This part turns a palletizing robot's upper arm through a push rod. Datum: the shoulder axis, x forward, y to the left, crank level and pointing to −x.

- **Drive:** the reducer's output face lies at y = −160, with a 120 mm spigot 6 mm long, 21 M12 screws on a 240 mm circle and three M16 on 164 mm.
- **Support:** a journal with a 70 mm shank leaves to the left from y = −96 into the lower arm's foot, whose face (175 mm radius, but 193 mm at its two lower corners) lies at y = −80.
- **Rod:** its pin is at x = −500. It is 50 mm in diameter as far as y = −14 and 40 mm from there to the left, with a 50 mm bush round it from y = 14. The rod's eye is centred on y = 0, 66 mm thick and 60 mm in radius. The rod rises square to the crank, and swings 70° either way.
- **Harness:** at full stretch it passes between x = −170 and −275, with its right side at y = 13.
- **Stops:** two buffers on the robot's frame end the travel. One meets the crank's upper flank at x = −245, y = −134, z = −6, the other the fork's underside at y = −53. A third, on the lower arm, meets the nose at y = −40 if the rod folds past 70° away from the shoulder.

The drive peaks at 11 kNm, which puts up to 64 kN into the rod. Travel is 140°. We need 1,000 a year.

The reducer is at y = −160 and the rod at y = 0, so the crank has to step sideways by 160 mm over its 500 mm length. A sand casting in ductile iron makes that offset in one piece, with 1.5° draft and 3 mm of stock on machined faces.

A round flange takes the reducer's screws, with an 8 mm deep recess for the spigot. The journal is pressed into a 70 mm bore from the other side, so that the foot's bearings share the tilting load of the offset rod.

At the far end a fork holds the pin on both sides of the rod. Its gap is 76 mm, 5 mm clear of the eye on each side, and opens upward for the rod's swing. Each cheek is 30 mm thick, so 64 kN presses on the bores with 64,000 / (2 × 50 × 30) = 21 MPa.

A cored pocket lightens the nose, and where the harness passes, its left side is cut back to y = −12, 25 mm clear.

The part in build123d (millimetres):

```python
"""Crank."""

import math
from collections import namedtuple
from functools import cache
from build123d import *

CRANK = 500
FOLD = 70  # degrees that the rod swings either way from square
DRAFT = 1.5  # degrees, on sand castings
STOCK = 3  # on cast faces that are machined
LEAD_IN = 1  # chamfer at the mouth of a seat
RAMP, RAMP_ANGLE = 1.5, 30  # the longer one that an O-ring slides over


def polar(radius, angle):
    return radius * math.cos(math.radians(angle)), radius * math.sin(math.radians(angle))


PITCH = {3: 0.5, 4: 0.7, 5: 0.8, 6: 1, 8: 1.25, 10: 1.5, 12: 1.75, 14: 2, 16: 2, 20: 2.5, 24: 3}
LEFT_RIGHT = (1, -1)
Drilled = namedtuple("Drilled", "at d depth tap tap_depth pitch reamed", defaults=(0, 0, 0, False))
Seat = namedtuple("Seat", "name at face bores sealed", defaults=((), False))  # face: its diameter; bores: (diameter, depth), widest first; sealed: by an O-ring


def side(x, y, z, way=0):
    """A place on a face that looks along y, away from the middle unless way says otherwise."""
    return Pos(x, y, z) * Rot(-math.copysign(90, way or y), 0, 0)


def ahead(x, y, z, way=1):
    return Pos(x, y, z) * Rot(0, 90 * way, 0)


def around(at, circle, angles):
    return [at * Pos(*polar(circle / 2, angle)) for angle in angles]


def spaced(count, first=0):
    return [first + 360 * k / count for k in range(count)]


def plain(places, d, depth):
    return [Drilled(at, d, depth) for at in places]


def tapped(places, size, depth, pitch=0, drilled=0):
    pitch = pitch or PITCH[size]
    return [Drilled(at, round(size - pitch + 0.01, 1), drilled or depth + 3 * pitch, size, depth, pitch) for at in places]


def spun(points):
    """A solid about z through the points (radius, z)."""
    return Solid.revolve(Face(Wire.make_polygon([(r, 0, z) for r, z in points])), 360, Axis.Z)


def block(x0, x1, y0, y1, z0, z1, radius=0):
    box = Solid.make_box(abs(x1 - x0), abs(y1 - y0), abs(z1 - z0), Plane((min(x0, x1), min(y0, y1), min(z0, z1))))
    return box.fillet(radius, box.edges()) if radius else box


def drills(holes):
    """What the drills and taps take out."""
    cutters = []
    for hole in holes:
        r = hole.d / 2
        mouth = [(hole.tap / 2, 0.5), (hole.tap / 2, -hole.tap_depth), (r, -hole.tap_depth)] if hole.tap else [(r, 0.5)]
        cutters.append(hole.at * spun([(0, 0.5), *mouth, (r, -hole.depth), (0, -hole.depth - 0.6 * r)]))
    return cutters


def lead_in(seat):
    """The width of a seat's chamfers, and their angle from its axis."""
    return (RAMP, RAMP_ANGLE) if seat.sealed else (LEAD_IN, 45)


def bores(seats):
    """What the mill takes out: each seat's face, and its bores with their lead-ins."""
    cutters = []
    for seat in seats:
        points, level, (width, angle) = [(0, STOCK + 2), (seat.face / 2, STOCK + 2), (seat.face / 2, 0)], 0, lead_in(seat)
        for d, depth in seat.bores:
            points += [(d / 2 + width, level), (d / 2, level - width / math.tan(math.radians(angle))), (d / 2, level := -depth)]
        cutters.append(seat.at * spun([*points, (0, level)]))
    return cutters


def cored(seat, out=40):
    """The core that leaves stock in a seat's bores, with its print."""
    points, level = [(0, out)], out
    for d, depth in seat.bores:
        points += [(d / 2 - STOCK, level), (d / 2 - STOCK, level := STOCK - depth)]
    return seat.at * spun([*points[:-1], (points[-1][0], level - 4 * STOCK), (0, level - 4 * STOCK)])


def belt(circles):
    """The outline that runs anticlockwise round circles (x, y, radius); a negative radius is a hollow corner."""
    pairs = list(zip(circles, [*circles[1:], circles[0]]))
    normals = [math.atan2(b[1] - a[1], b[0] - a[0]) - math.acos((a[2] - b[2]) / math.dist(a[:2], b[:2])) for a, b in pairs]
    edges = []

    def on(circle, angle):
        return circle[0] + circle[2] * math.cos(angle), circle[1] + circle[2] * math.sin(angle)

    for k, (a, b) in enumerate(pairs):
        start, end = normals[k - 1], normals[k]
        if a[2]:
            turn = (end - start) % math.copysign(math.tau, a[2])
            edges.append(Edge.make_three_point_arc(on(a, start), on(a, start + turn / 2), on(a, end)))
        edges.append(Edge.make_line(on(a, end), on(b, end)))
    return Wire(edges)


def slab(circles, start, end, edge=0, draft=DRAFT, axis=Axis.Y):
    """An outline in x and z drawn along y (or in x and y along z) with draft, its far edge rounded."""
    plane = Plane.XZ.offset(-start) if axis == Axis.Y else Plane.XY.offset(start)
    wire = belt(circles) if len(circles) > 1 else Pos(*circles[0][:2]) * Wire.make_circle(circles[0][2])
    face, way = plane * Face(wire), axis.direction * (end - start)
    face = face if face.normal_at().dot(way) > 0 else -face
    solid = Solid.extrude_taper(face, way, draft) if draft else Solid.extrude(face, way)
    return solid.fillet(edge, solid.faces().sort_by(axis)[-1 if end > start else 0].edges()) if edge else solid


OUTPUT_Y = 160
SHOULDER_SPIGOT = 120
OUTPUT_CIRCLE = 240
OUTPUT_INNER_CIRCLE = 164
OUTPUT_INNER_ANGLES = spaced(3, 60)
OUTPUT_ANGLES = [sector + 12.5 * k for sector in OUTPUT_INNER_ANGLES for k in range(-3, 4)]
ZERO_DOT = (4, 1)
CRANK_THROAT = (-214, 68, -80)  # the hollow in the crank's outline
SPIGOT_DEPTH = 8
CRANK_IN, CRANK_R, CRANK_BORE = -100, 140, 70
FORK_IN, FORK_OUT, FORK_R, FORK_BORE = 38, 68, 68, 50
ROD_EYE_R = 60
ROD_WIDTH = 94


def fork_seats():
    return [Seat("rod shaft seat", side(-CRANK, way * FORK_OUT, 0), 140, [(FORK_BORE, FORK_OUT - FORK_IN + 2)]) for way in LEFT_RIGHT]


def fork_gap(way):
    """The room in which the parallel rod swings: upward from the crank (1), downward from the upper arm (-1)."""
    reach = polar(230, 90 - FOLD)
    circles = [(-CRANK, 0, ROD_EYE_R + 14), (reach[0] - CRANK, way * reach[1], ROD_WIDTH / 2 + 8), (-CRANK - 70, way * 110, 30), (-CRANK - 70, -way * 60, 30)]
    return slab(circles[::way], -FORK_IN, FORK_IN, draft=0) + block(-CRANK - 70, 46 - CRANK, -FORK_IN, FORK_IN, 0, -way * 120)


CRANK_SEATS = [Seat("output face", side(0, -OUTPUT_Y, 0), 300, [(SHOULDER_SPIGOT, SPIGOT_DEPTH)]),
               Seat("journal seat", side(0, CRANK_IN + 4, 0, 1), 120, [(CRANK_BORE, 58)]), *fork_seats()]
CRANK_HOLES = [*tapped(around(CRANK_SEATS[0].at, OUTPUT_CIRCLE, OUTPUT_ANGLES), 12, 24), *tapped(around(CRANK_SEATS[0].at, OUTPUT_INNER_CIRCLE, OUTPUT_INNER_ANGLES), 16, 30)]
CRANK_ZERO_DOT = plain([ahead(CRANK_R, CRANK_IN - 17, 0)], *ZERO_DOT)
CRANK_CLAMP_HOLES = plain([side(x, -OUTPUT_Y, z) for x, z in ((-165, -20), (-130, -112), (-260, -76), (-345, -58))], 6.8, 92)
HARNESS_RELIEF = [(-275, 18, 30), (-170, -12, 0), (-170, 80, 0), (-320, 80, 0)]  # in x and y, where the harness leaves the lower arm's foot at full stretch


@cache
def crank_form():
    with BuildPart() as form:
        add(slab([(0, 0, CRANK_R), CRANK_THROAT, (-CRANK, 0, FORK_R + 2), (-255, -76, 66)], CRANK_IN, -OUTPUT_Y + 4, 8))
        add(slab([(0, 0, CRANK_R - 4)], CRANK_IN - 20, -OUTPUT_Y - STOCK))
        add(slab([(0, 0, 56)], CRANK_IN, CRANK_IN + 4 + STOCK, draft=10))
        add(slab([(-CRANK, 0, FORK_R + 2), (-255, -76, 66)], CRANK_IN, FORK_OUT - 3, 10))
        add(slab([(-CRANK, 0, 52)], FORK_IN + 10, FORK_OUT + STOCK))
        add(slab(HARNESS_RELIEF, -170, 150, draft=0, axis=Axis.Z), mode=Mode.SUBTRACT)
    return form.part


@cache
def crank_rooms():
    flank = -FORK_OUT - STOCK
    with BuildPart() as rooms:
        add(fork_gap(1))
        add(slab([(-430, flank, 0), (-600, flank, 0), (-600, -180, 0), (-150, -180, 0)], -170, 150, draft=0, axis=Axis.Z))
        add([cored(seat) for seat in CRANK_SEATS[2:]])
        add(slab([(0, 0, CRANK_BORE / 2 - STOCK)], -OUTPUT_Y - 40, CRANK_IN + 40, draft=0))
        add(slab([(-255, -76, 40), (-345, -58, 32)], FORK_OUT + 30, -72, 16, draft=0))
    return rooms.part


def on(origin, places):
    return [origin * at for at in places]


with BuildPart() as crank:
    add(crank_form())
    add(crank_rooms(), mode=Mode.SUBTRACT)
    add(bores(CRANK_SEATS), mode=Mode.SUBTRACT)
    add(drills(CRANK_HOLES + CRANK_ZERO_DOT + CRANK_CLAMP_HOLES), mode=Mode.SUBTRACT)

result = crank.part
```
